- Drives the output wheel of a small gearbox in a window cleaning robot, at 2,750 rpm in both directions.
- Wheel: acetal, 55 teeth of module 0.9, pressure angle 20 degrees, pitch diameter 49.9 mm, tip diameter 51.7 mm. Its helix suits a right-handed, single-start worm with a lead angle of 7.2 degrees. Its teeth are 0.15 mm thinner than half the pitch, which gives the mesh all its backlash.
- Datum: the point on the motor's axis nearest the wheel's axis, 28.55 mm from it.
- Motor shaft: 3 mm, knurled to 3.04 mm from 7 mm before the datum to 4 mm beyond it. The motor's nose ends 22 mm before the datum; a bush begins 11.5 mm beyond it.
- The motor is fitted with the worm already on its shaft, through a 10 mm hole.
- At the limit: 46 mN m on the shaft and 60 N along it, reversing.
- Grease for life; 120,000 a year.

The centre distance leaves a pitch diameter of 7.2 mm. With module 0.9 that makes 9 mm over the threads, which passes the 10 mm hole, and 4.95 mm at the root. Round the 3 mm bore there is then nearly 1 mm of metal under the thread, enough for a press fit on the knurl. The fit has to hold 60 N of thrust both ways, so I'd test it by pushing off.

Length comes from the mesh. The wheel's tip circle crosses the worm's pitch line over 13.5 mm, so 16 mm covers it with both ends chamfered by 0.5 mm. That leaves 3.5 mm to the bush.

Free-cutting brass slides well on greased acetal and turns quickly from bar. Thread and bore are cut in one chucking, so they run true to each other; any runout would be heard at 2,750 rpm. A 0.3 mm lead-in at the bore's mouth starts the shaft straight.

CAD program (build123d, mm):

```python
"""Worm. Single start, right-handed; a groove is centred on +x at z = 0, and the shaft enters at +z."""

import math
from build123d import *

LEAD_IN = 0.4
MODULE = 0.9
PRESSURE_ANGLE = 20
WORM_PITCH_D, WORM_L, WORM_CHAMFER, WORM_MOUTH = 8 * MODULE, 16, 0.5, 0.3
LEAD_ANGLE = math.degrees(math.asin(MODULE / WORM_PITCH_D))
LEAD = math.pi * MODULE / math.cos(math.radians(LEAD_ANGLE))
WORM_D, WORM_ROOT_D = WORM_PITCH_D + 2 * MODULE, WORM_PITCH_D - 2.5 * MODULE
SHAFT_D = 3


def section(*points, rounds=()):
    """A half section in (r, z) to revolve about z. rounds: (index of a corner, radius)."""
    with BuildSketch(Plane.XZ) as sketch:
        with BuildLine():
            Polyline(*points, close=True)
        make_face()
        for k, radius in rounds:
            fillet(sketch.vertices().sort_by_distance((*points[k], 0))[0], radius)
    return sketch.sketch


def bore(d, z0, z1, mouth=LEAD_IN):
    """A straight hole that is entered at z0, through a lead-in chamfer."""
    step = math.copysign(mouth, z1 - z0)
    with BuildPart() as part:
        revolve(section((0, z0), (d / 2 + mouth, z0), (d / 2, z0 + step), (d / 2, z1), (0, z1)), Axis.Z)
    return part.part


def worm_gap(r):
    """Width of the worm's groove along its axis at radius r."""
    return LEAD / 2 + 2 * (r - WORM_PITCH_D / 2) * math.tan(math.radians(PRESSURE_ANGLE))


half, tip, root = WORM_L / 2, WORM_D / 2, WORM_ROOT_D / 2
with BuildPart() as turn:
    with BuildLine() as path:
        Helix(LEAD, LEAD, root)
    sweep(section((root, -worm_gap(root) / 2), (tip + 0.2, -worm_gap(tip + 0.2) / 2), (tip + 0.2, worm_gap(tip + 0.2) / 2), (root, worm_gap(root) / 2)), path.line, is_frenet=True)
with BuildPart() as worm:
    revolve(section((0, -half), (tip - WORM_CHAMFER, -half), (tip, WORM_CHAMFER - half), (tip, half - WORM_CHAMFER), (tip - WORM_CHAMFER, half), (0, half)).moved(Rot(0, 0, 90)), Axis.Z)
    turns = math.ceil(half / LEAD + 0.5)
    for k in range(-turns, turns):
        add(turn.part.moved(Pos(0, 0, k * LEAD)), mode=Mode.SUBTRACT, clean=False)
    add(bore(SHAFT_D, half, -half, WORM_MOUTH), mode=Mode.SUBTRACT, clean=False)

result = worm.part
```
